We need a flinger to throw coolant off before it reaches a motor's shaft seal. It turns with the shaft at up to 6000 rpm.

Measure from the step where the 14 mm shaft end meets the seal track, positive toward the motor. The track is 16 mm in diameter, but starts with a cone that grows from 15 to 16 mm over the first 0.87 mm. The seal's front face is at 3 mm. It sits in a 32 mm bore whose front edge is at 1 mm. The customer's clamping hub occupies the shaft ahead of 0.

The flinger is the last piece on the shaft, and must come off again with a puller when the seal is changed. It stays wet and in view. Quantity: 3,000 a year.

The first 0.87 mm of the track is a cone, so a plain 1 mm disc would have almost nothing to grip. I add a hub behind the disc, 22 mm across, which takes the total length to 2.8 mm. That gives about 1.6 mm of contact on the full diameter and stops 0.2 mm short of the seal. The bore is 15.97 mm, a light press fit.

The disc is 29 mm across and 1 mm thick. It stands just ahead of the 32 mm bore and is 1.5 mm smaller all round. The step between disc and hub is 3.5 mm high, so a puller's claws can reach in behind the rim.

It is turned from 420 stainless bar: it needs no coating against coolant, and tempered bar is strong enough to keep the press fit.

CAD program (CadQuery, mm):

```python
"""Flinger."""

import cadquery as cq

FLINGER_D, FLINGER_T = 29, 1
FLINGER_HUB_D, FLINGER_L = 22, 2.8  # a puller's claws go in behind the rim
SEAL_TRACK = 16


def section(points):
    """The half section (radius, z) of a round piece."""
    return cq.Workplane("XZ").polyline(points).close()


FLINGER_BORE = SEAL_TRACK - 0.03
FLINGER_BACK = [(FLINGER_HUB_D / 2 - 0.3, FLINGER_L), (FLINGER_HUB_D / 2, FLINGER_L - 0.3), (FLINGER_HUB_D / 2, FLINGER_T), (FLINGER_D / 2, FLINGER_T)]
FLINGER_INSIDE = [(FLINGER_BORE / 2 + 0.3, FLINGER_L), (FLINGER_BORE / 2, FLINGER_L - 0.3), (FLINGER_BORE / 2, 0)]

flinger = section([*FLINGER_BACK, (FLINGER_D / 2, 0.3), (FLINGER_D / 2 - 0.3, 0), *FLINGER_INSIDE[::-1]]).revolve(360, (0, 0, 0), (0, 1, 0))

result = flinger
```
